Six vehicles of a toy train each trail one identical coupling hook, which makes 12,000 a year. The next vehicle is dropped over it by hand, swings on it and lifts off again.

Take the hook's upright part as the datum. On a wagon, the hook is held by two touching 3 mm plywood plates from 21 to 27 mm ahead, with 1.9 mm holes on one horizontal line. The next vehicle's floor is 3 mm thick, with a 3.5 mm eye, and its underside is 4.25 mm above that line. On the locomotive, the plates sit 4 mm nearer, a turning axle begins 30 mm ahead, and the tender's front rests on the hook and can press it down with about 1 N before the locomotive tips. Children handle the hook and may tug it rearward with 30 N at the middle of the floor's thickness, so it must have no sharp ends.

A tug of 30 N acts 5.75 mm above the shank, so it bends the wire with 173 N mm. In 2 mm wire that is 220 MPa, plus 10 MPa of tension. The tender's 1 N, over at most 17 mm of shank, gives only 1 × 17 / 0.785 = 22 MPa. Hard-drawn 301 stainless takes several times this, and it needs no coating. The wire also presses into the 1.9 mm holes, and only that grip keeps a tug from drawing the shank out. It covers π × 2 × 6 = 38 mm², so 30 N needs 0.8 MPa of friction, or 2.7 MPa of pressure at a coefficient of 0.3. Fresh plywood should press harder than that, but it relaxes. Hooks that have sat in their plates for some weeks must therefore be pulled with 30 N before the first batch is made.

The shank is 27 mm long. It fills both plates on a wagon and stays 3 mm clear of the locomotive's axle, so one hook serves all six places.

The bend has a radius of 4 mm at the wire's centre. It ends just under the next floor, so a wagon's eye turns on straight wire. The leg is 11.5 mm high and stands 4.25 mm above that floor, to keep the eye on. A wire machine bends the hook and puts 0.3 mm chamfers on both ends.

The part in FreeCAD (millimetres):

```python
"""Hook. Wire with two blunt ends: the shank runs along +x, the leg stands on the z axis."""

import FreeCAD as App
import Part
from FreeCAD import Vector

T = 3  # each of the two plates that hold the shank
AXLE_CHAMFER = 0.3
WALL_X = 31
HOOK_D = 2
HOOK_H = 11.5
HOOK_R = 4  # at the wire's centre
HOOK_X = -53.5
HOOK_L = -HOOK_X - WALL_X + 1.5 * T  # the shank ends flush with a wagon's second plate

shank = Part.makeCylinder(HOOK_D / 2, HOOK_L - HOOK_R, Vector(HOOK_R, 0, 0), Vector(1, 0, 0))
leg = Part.makeCylinder(HOOK_D / 2, HOOK_H - HOOK_R, Vector(0, 0, HOOK_R), Vector(0, 0, 1))
profile = Part.Face(Part.Wire(Part.makeCircle(HOOK_D / 2, Vector(HOOK_R, 0, 0), Vector(-1, 0, 0))))
bend = profile.revolve(Vector(HOOK_R, 0, HOOK_R), Vector(0, 1, 0), 90)

hook = shank.multiFuse([bend, leg]).removeSplitter()
ends = [
    e
    for e in hook.Edges
    if abs(e.CenterOfMass.x - HOOK_L) < 1e-4 or abs(e.CenterOfMass.z - HOOK_H) < 1e-4
]
hook = hook.makeChamfer(AXLE_CHAMFER, ends)

result = hook
Part.show(result)
```
